Three spacers carry the bearing plate of an upright ball screw above the bottom plate of a wafer robot's frame.
- The two plates' facing surfaces are 43 mm apart and must end up parallel, or the ball screw leans. Its top bearing is 260 mm above the bearing plate, and each spacer stands at least 41 mm from the line through the other two.
- At each of the three places the bottom plate has an M4 thread, and the bearing plate, 8 mm thick, has a 4.5 mm hole above it. An M4 x 60 screw is put in from the top.
- The bearing plate is shifted slightly at assembly to bring the screw in line, and then clamped.
- When the lift runs into its upper stop, the most loaded spacer is pressed with an estimated 610 N.
- Belt, bearing unit and cover stay at least 9 mm from each spacer's axis.
- The room is clean and at 15 to 35 °C.
- 900 a year.

All that counts is that three lengths agree. A plain turned tube does this: I part it off 6061-T6 bar and face it to 43 mm. The three of one robot are faced against the same stop and may differ by 0.02 mm at most, which leans the screw by 0.02 / 41 x 260 = 0.13 mm at its top bearing. With a plain ±0.1 mm on the length it could be 1.3 mm.

It has no thread of its own. A 4.5 mm bore lets one long M4 screw pass from the upper plate into the lower one and clamp the stack, with 60 - 8 - 43 = 9 mm in the bottom plate's thread. Until that screw is tight, the upper plate can still slide on the spacer's end.

The outside is 10 mm, which leaves a wall of 2.75 mm and 4 mm of air to the nearest neighbour. With both edges broken by 0.3 mm, each end has 49 mm² of contact, so the crash load adds 610 / 49 = 12 MPa to the screw's own clamping. That is little for this alloy. The spacers are tumbled.

The model, in OpenSCAD:

```openscad
// Long pillar.

$fn = 96;

CLEAR_4 = 4.5;
EDGE = 0.3;  // broken edge and lead-in of turned pieces
BASE_T = 14;
SCREW_Z = 76;
SCREW_PLATE_Z = SCREW_Z - 19;
PILLAR_D = 10;

// Tube standing on z = 0, with all four square corners of its half section broken.
module turned(outside, inside, height, edge = EDGE) {
    ro = outside / 2;
    ri = inside / 2;
    rotate_extrude()
        polygon([
            [ri + edge, 0],
            [ro - edge, 0],
            [ro, edge],
            [ro, height - edge],
            [ro - edge, height],
            [ri + edge, height],
            [ri, height - edge],
            [ri, edge]
        ]);
}

height = SCREW_PLATE_Z - BASE_T;

turned(PILLAR_D, CLEAR_4, height);
```
